House and cool a motor controller beside a drone's arm. The datum lies 40 mm out from the arm tube's axis; x runs to the motor, z away from the tube.

- A 48 mm sleeve surrounds the tube. Its flange reaches z −6 within y ±5.5. Two M4 clamp screws along y, at x ±37.5, z −11, can hold the case on the flange's face at y −5.5.
- Board: 110 × 54 mm, centred on x −3, M3 holes at x 48 and −54, y ±23. It passes 1.6 kW in hover; reckon 30 W of heat, mostly in its middle.
- Two 11 mm wire bundles leave toward the motor at y ±9, z 14, through a rubber seal.
- A lid with a foam gasket closes the outer side on M3 at x ±64, y ±26. It needs a fixed 1.3 mm gap.
- A lamp lens covers the other end and takes light at z 13.

Rain, spray mist, 45 °C air. 80,000 a year.

Heat and weather together call for a closed metal box with its own fins, which is a natural A380 die casting. It needs only drilling and tapping, and is then painted.

The box is 140 × 64 mm and 22 mm deep, with a 2.5 mm floor and walls. The board stands on four posts at z 6. That leaves 3.5 mm to the floor for a soft thermal pad.

Nine fins at 15 mm pitch point toward the tube, in the rotor's wash. They are up to 21 mm deep at the sides but only 5 mm in the middle, which clears the flange by 1 mm. Two feet go under the heads of the clamp screws, so the case needs no fasteners of its own.

Each lid screw stands in a corner block with a 6 mm stop, 1.3 mm above the rim. The lid lands on the stops, so the gasket's squeeze does not depend on the screwdriver. A tapered notch in the motor end takes the rubber seal, and an 8 mm hole lets light through to the lens. Fin temperature is still to be tested.

The part in FreeCAD (millimetres):

```python
"""Controller case."""

import math
import FreeCAD as App
import Part
from FreeCAD import Vector

PITCH = {3: 0.5, 4: 0.7, 5: 0.8, 8: 1.25}  # ISO 261 coarse
CLEAR = {3: 3.4, 4: 4.5, 5: 5.5}  # ISO 273 medium
DRAFT = 1.5
DOWN = Vector(0, 0, -1)


def tan(degrees):
    return math.tan(math.radians(degrees))


def four(x, y):
    return [(x, y), (-x, y), (-x, -y), (x, -y)]


def oblong(x0, x1, y0, y1, radius=0):
    return [(x0, y0, radius), (x1, y0, radius), (x1, y1, radius), (x0, y1, radius)]


def centred(length, width, radius=0):
    return oblong(-length / 2, length / 2, -width / 2, width / 2, radius)


def left_and_right(corners):
    return corners + [(-c[0], *c[1:]) for c in reversed(corners)]


SLEEVE_R = 24
FLANGE_TOP = 5.5
CLAMP_X = (-107.5, -182.5)
CLAMP_Y = 29
ESC_X, ESC_Y, ESC_L, ESC_W, ESC_H, ESC_FLOOR = -145, 40, 140, 64, 22, 2.5
ESC_PLAN, ESC_LID_SCREWS = centred(ESC_L, ESC_W, 5), four(64, 26)
FIN_COUNT, FIN_PITCH = 9, 15
ESC_BOARD_X = -3
ESC_BOARD_Z = 6
ESC_BOARD_HOLES = four(51, 23)
GASKET_SQUEEZED = 1.3
ESC_STOP_D, ESC_STOP_TOP = 6, ESC_H + GASKET_SQUEEZED  # the lid is screwed down on four stops
ESC_NOTCH = left_and_right([(17, 6, 3), (19, ESC_H)])
ESC_TAB_T = 4
ESC_BOARD_SCREWS = [(ESC_BOARD_X + x, y) for x, y in ESC_BOARD_HOLES]
# at, along, diameter, depth, depth of thread
ESC_HOLES = [*((Vector(x, y, ESC_STOP_TOP), DOWN, 3, 10.5, 9) for x, y in ESC_LID_SCREWS),
             *((Vector(x, y, ESC_BOARD_Z), DOWN, 3, 6.5, 5.5) for x, y in ESC_BOARD_SCREWS),
             *((Vector(x - ESC_X, -FLANGE_TOP - ESC_TAB_T, CLAMP_Y - ESC_Y), Vector(0, 1, 0), CLEAR[4], 5, None)
               for x in CLAMP_X),
             (Vector(-ESC_L / 2, 0, 13), Vector(1, 0, 0), 8, 4, None)]


def outline(corners, z, inset=0.0):
    """A wire at height z through corners (x, y, radius), with its sides moved inward by inset."""
    points = [Vector(c[0], c[1], z) for c in corners]
    hand = math.copysign(1, sum(a.x * b.y - a.y * b.x for a, b in zip(points, points[1:] + points[:1])))
    rounds = []
    for k, corner in enumerate(corners):
        come = (points[k] - points[k - 1]).normalize()
        go = (points[(k + 1) % len(points)] - points[k]).normalize()
        tip = points[k] + Vector(0, 0, hand).cross(come + go) * (inset / (1 + come.dot(go)))
        radius = corner[2] if len(corner) > 2 else 0
        if radius:
            radius = max(radius - inset * math.copysign(1, come.cross(go).z * hand), 0.3)
        half = come.getAngle(go) / 2
        reach = radius * math.tan(half)
        middle = tip + (go - come).normalize() * (radius / math.cos(half) - radius)
        rounds.append((tip - come * reach, middle, tip + go * reach))
    edges = []
    for (start, middle, end), following in zip(rounds, rounds[1:] + rounds[:1]):
        if (end - start).Length > 1e-6:
            edges.append(Part.Arc(start, middle, end).toShape())
        if (following[0] - end).Length > 1e-6:
            edges.append(Part.LineSegment(end, following[0]).toShape())
    return Part.Wire(edges)


def prism(corners, x0, x1):
    """An outline of corners (y, z, radius) extruded from x0 to x1."""
    solid = Part.Face(outline(corners, x0)).extrude(Vector(0, 0, x1 - x0))
    return solid.rotated(Vector(0, 0, 0), Vector(1, 1, 1), 120)  # x to y, y to z, z to x


def pad(corners, z0, z1, draft=DRAFT):
    """A drafted pad or pocket: full size at z0, narrower at z1."""
    return Part.makeLoft([outline(corners, z0), outline(corners, z1, abs(z1 - z0) * tan(draft))], True, True)


def spin(profile):
    """A profile (radius, height) revolved about the z axis."""
    points = [Vector(r, 0, z) for r, z in profile]
    face = Part.Face(Part.makePolygon(points + points[:1]))
    return face.revolve(Vector(0, 0, 0), Vector(0, 0, 1), 360)


def boss(d, z0, z1, draft=DRAFT):
    """A drafted boss or cored hole: d across at z0, narrower at z1."""
    return spin([(0, z0), (d / 2, z0), (d / 2 - abs(z1 - z0) * tan(draft), z1), (0, z1)])


def copies(solid, places):
    return [solid.translated(Vector(x, y, 0)) for x, y in places]


def machine(shape, holes):
    """Drilled and tapped holes, each with the drill's point."""
    for at, along, d, depth, thread in holes:
        r = (d - PITCH[d]) / 2 if thread else d / 2
        side = [(d / 2, thread), (r, thread), (r, depth)] if thread else [(r, depth)]
        drill = spin([(0, -0.5), (d / 2, -0.5), *side, (0, depth + r / tan(59))])
        drill.Placement = App.Placement(at, App.Rotation(Vector(0, 0, 1), along))
        shape = shape.cut(drill)
    return shape


ESC_ROOM = left_and_right([(59, -29.5, 1.5), (59, -21, 5), (67.5, -21, 1.5), (67.5, 21, 1.5), (59, 21, 5), (59, 29.5, 1.5)])

machined = True

fin_profile = prism(left_and_right([(31, 1), (30.4, -21, 2), (22, -21, 2), (12, -5, 2)]), -ESC_L / 2, ESC_L / 2)
fins = []
for k in range(FIN_COUNT):
    x = (k - FIN_COUNT // 2) * FIN_PITCH
    fins.append(pad(oblong(x - 1.6, x + 1.6, -40, 40), 0, -22).common(fin_profile))

case = pad(ESC_PLAN, ESC_H, 0)
case = case.cut(pad(ESC_ROOM, ESC_H, ESC_FLOOR))
case = case.cut(prism(ESC_NOTCH, ESC_L / 2 - 6, ESC_L / 2 + 3))
case = case.multiFuse(fins).removeSplitter()
for x in CLAMP_X:  # feet, under the heads of the sleeve's clamp screws
    foot = oblong(x - ESC_X - 7.5, x - ESC_X + 7.5, -FLANGE_TOP - ESC_TAB_T - 0.1, 0.1 - FLANGE_TOP)
    case = case.fuse(pad(foot, 0, SLEEVE_R + 0.5 - ESC_Y, draft=0.8)).removeSplitter()
post = spin([(0, -3.5), (3.3, -3.5), (3.6, 1), (3.3, ESC_BOARD_Z), (0, ESC_BOARD_Z)])
case = case.multiFuse(copies(post, ESC_BOARD_SCREWS)).removeSplitter()
stop = boss(ESC_STOP_D, ESC_H, ESC_STOP_TOP, draft=4)
case = case.multiFuse(copies(stop, ESC_LID_SCREWS)).removeSplitter()
for core in (boss(2.4, ESC_STOP_TOP, ESC_STOP_TOP - 8, draft=2), boss(4, 0, 9.5, draft=2)):
    for hole in copies(core, ESC_LID_SCREWS):
        case = case.cut(hole)
if machined:
    case = machine(case, ESC_HOLES)

result = case.removeSplitter()
Part.show(result)
```
